When a rectangular transformer coil leaves the winder, something must hold its end turns and the tapered filler strips beside them until the varnish has set. Design that holder, one for each end of the coil, 1,800 a year.

The coil is 380 high and measures 494 x 248 outside, with corner radii of 70. In its outer layer the filler reaches up to 35 from the coil's end, and each turn is 31 high. At the middle of the rear 248 mm face a strand crossover stands 5 proud and slopes away to nothing 54 to either side. It runs from 4 above the coil's lower end to 66 below the upper end.

Connection loops stick out of the front, up to 107.5 from mid-height. Sticks bear on both long sides over the full height, so the holder mustn't stand proud of the turns there; these give a little under pressure.

Short-circuit forces are carried elsewhere. The strands between the two holders need free air. Insulation class: 220.

Glass tape wound under tension does this without any fastening. It follows the corners and the crossover, takes up varnish, and becomes solid with the coil in the bake.

The width has a lower and an upper bound. It must cover the filler's 35 mm and at least one whole turn of 31 mm: 66 mm. It must also stay clear of the loops, which leaves 190 - 107.5 = 82.5 mm. I take 76 mm, which grips 10 mm of the next turn and clears the loops by 6.5 mm. Between the two bands, 228 mm of the coil stays open to the air.

Two plies make 0.4 mm. Wound tight, they draw the turns in by about as much, so the band ends flush and the sticks bear evenly on the long sides. At the rear it passes over the crossover and holds it down.

At the upper end the crossover lies under only 10 mm of the band. Over the other 66 mm a band with nothing beneath it would stand up to 5 mm off the end turns, and wouldn't hold them there. So I ask the winding's designer for an aramid pad with the crossover's section, 66 mm high, which fills that space up to the coil's end. It is laid on before the upper band is wound, and the band presses the end turns through it. The band is drawn to suit, with the bulge over its full width, and one model serves both ends.

The model, in build123d:

```python
"""Coil band. Glass tape, wound on under tension over the coil's filler strips, end turns and crossover.

z = 0 is the middle of the band's width, 38 from the coil's end; the coil's rear faces +x.
"""

from build123d import *

LEG_W = 110
STACK = 260
TURN_PITCH = 31
BAND_T, BAND_W = 0.4, 76  # the bands draw the layers tight, and so lie flush
CROSSOVER_T = 5
FORM_T = 2
FORM_R = 3
FORM_PLAY = 2
WEDGE_ROOM = 20
LV_BUILD, HV_BUILD, DUCT, BARRIER_T = 12, 10, 10, 1  # BUILD: half of a winding
FORM_X, FORM_Y = STACK / 2 + WEDGE_ROOM, LEG_W / 2 + FORM_PLAY
LV_X, LV_Y = FORM_X + FORM_T + DUCT, FORM_Y + FORM_T
BARRIER_X, BARRIER_Y = LV_X + 2 * LV_BUILD + 2 * DUCT, LV_Y + 2 * LV_BUILD + DUCT
HV_X, HV_Y = BARRIER_X + BARRIER_T + DUCT, BARRIER_Y + BARRIER_T + DUCT
COIL_X, COIL_Y = HV_X + 2 * HV_BUILD + DUCT, HV_Y + 2 * HV_BUILD  # the outer face
FLAT_Y = FORM_Y - FORM_R  # half the flat of every layer's end


def layer_outline(x, y, mode=Mode.ADD):
    """One face of a coil's layer; the corner radius grows with the build."""
    return RectangleRounded(2 * x, 2 * y, y - FLAT_Y, mode=mode)


def crossover_outline(x, mode=Mode.ADD):
    """The crossover on the coil's rear face at x, padded out to both sides, and at the upper end up to the coil's end."""
    half = [(x, FLAT_Y), (x + CROSSOVER_T, TURN_PITCH / 2)]
    return Polygon(*[(x, -y) for x, y in half], *reversed(half), align=None, mode=mode)


with BuildPart() as band:
    with BuildSketch():
        for inset, mode in ((0, Mode.ADD), (BAND_T, Mode.SUBTRACT)):
            layer_outline(COIL_X - inset, COIL_Y - inset, mode)
            crossover_outline(COIL_X - inset, mode)
    extrude(amount=BAND_W / 2, both=True)

result = band.part
```
